- Takes the drive from a servo motor's pinion; the fastest wheel in the train, so it should run quietly.
- Datum: the face that seats on its own brass pinion, z 0; z runs away from that pinion.
- Brass stem: 3.38 mm over its knurl, 1.5 mm long; its end runs on the case.
- Motor pinion: 12 teeth, module 0.3, 20°, shift +0.3, 9.3 mm away, teeth spanning z −0.3 to 2.5. Ratio 50:12.
- Another wheel sweeps past at z −0.4; the case's deck lies at z 1.8.
- Walls leave 15.9 mm across. A shaft 5.4 mm thick stands 10.6 mm from the axis.
- 2,700 rpm; 0.027 N m at stall. Greased.
- 10,000 pieces a year.

Stalled tooth force is only 0.027 N m / 7.5 mm = 3.6 N. That lets me use acetal, which runs more quietly against a metal pinion than brass would, and mould the teeth directly.

Fifty teeth with a shift of −0.3 measure 15.4 mm over the tips. That clears the walls by 0.24 mm and the shaft by 0.19 mm.

The face is 1.4 mm, so the stem's end stands 0.1 mm past it and the plastic never rubs on the case.

The neighbouring wheel passes only 0.4 mm from the seating face. A ring 0.4 mm deep, between about 5.8 and 12 mm across, is sunk there so that the gate's vestige stays below the surface. The 3.3 mm bore grips the knurl by 0.08 mm.

The part in CadQuery (millimetres):

```python
"""First wheel. Its origin lies in the face that seats on its pinion."""

import math
import cadquery as cq

FIRST_WHEEL = (0.3, 50, -0.3, 0.04)  # module, count, shift, backlash
PRESSURE_ANGLE = 20


def tip_d(teeth):
    module, count, shift, _ = teeth
    return module * (count + 2 + 2 * shift)


FIRST_FACE = 1.4
FIRST_BORE = 3.3
FIRST_WEB = (5.8, 12)
GATE_RECESS = 0.4


def tan(degrees):
    return math.tan(math.radians(degrees))


def polar(radius, degrees):
    return radius * math.cos(math.radians(degrees)), radius * math.sin(math.radians(degrees))


def socket(d, depth, lead_in):
    """A plain seat with a chamfer at its mouth."""
    r = d / 2
    return (
        cq.Workplane("XZ")
        .polyline([(0, 0), (r + lead_in, 0), (r, lead_in), (r, depth), (0, depth)])
        .close()
        .revolve(360, (0, 0), (0, 1))
    )


def gear_outline(teeth):
    """Involute spur teeth; the first points along +x."""
    module, count, shift, backlash = teeth
    pitch = module * count / 2
    base, root, tip = pitch * math.cos(math.radians(PRESSURE_ANGLE)), pitch - module * (1.25 - shift), tip_d(teeth) / 2
    thickness = module * (math.pi / 2 + 2 * shift * tan(PRESSURE_ANGLE)) - backlash

    def involute(radius):
        angle = math.acos(min(base / radius, 1))
        return math.tan(angle) - angle

    def flank(radius, middle, side):
        return polar(radius, middle + side * math.degrees(thickness / (2 * pitch) + involute(pitch) - involute(radius)))

    half = (root + tip) / 2
    outline = cq.Workplane("XY").moveTo(*flank(root, 0, -1))
    for k in range(count):
        middle = 360 * k / count
        if k > 0:
            outline = outline.lineTo(*flank(root, middle, -1))
        outline = (
            outline.threePointArc(flank(half, middle, -1), flank(tip, middle, -1))
            .lineTo(*flank(tip, middle, 1))
            .threePointArc(flank(half, middle, 1), flank(root, middle, 1))
        )
    return outline.close()


def sunk_web(diameters):
    """A shallow ring in a moulded wheel's face, which keeps the gate's vestige below that face."""
    inner, outer = diameters[0] / 2, diameters[1] / 2
    draft = GATE_RECESS * tan(10)
    return (
        cq.Workplane("XZ")
        .polyline([(inner, 0), (outer, 0), (outer - draft, GATE_RECESS), (inner + draft, GATE_RECESS)])
        .close()
        .revolve(360, (0, 0), (0, 1))
    )


result = (
    gear_outline(FIRST_WHEEL)
    .extrude(FIRST_FACE)
    .cut(sunk_web(FIRST_WEB))
    .cut(socket(FIRST_BORE, FIRST_FACE, 0.2))
)
```
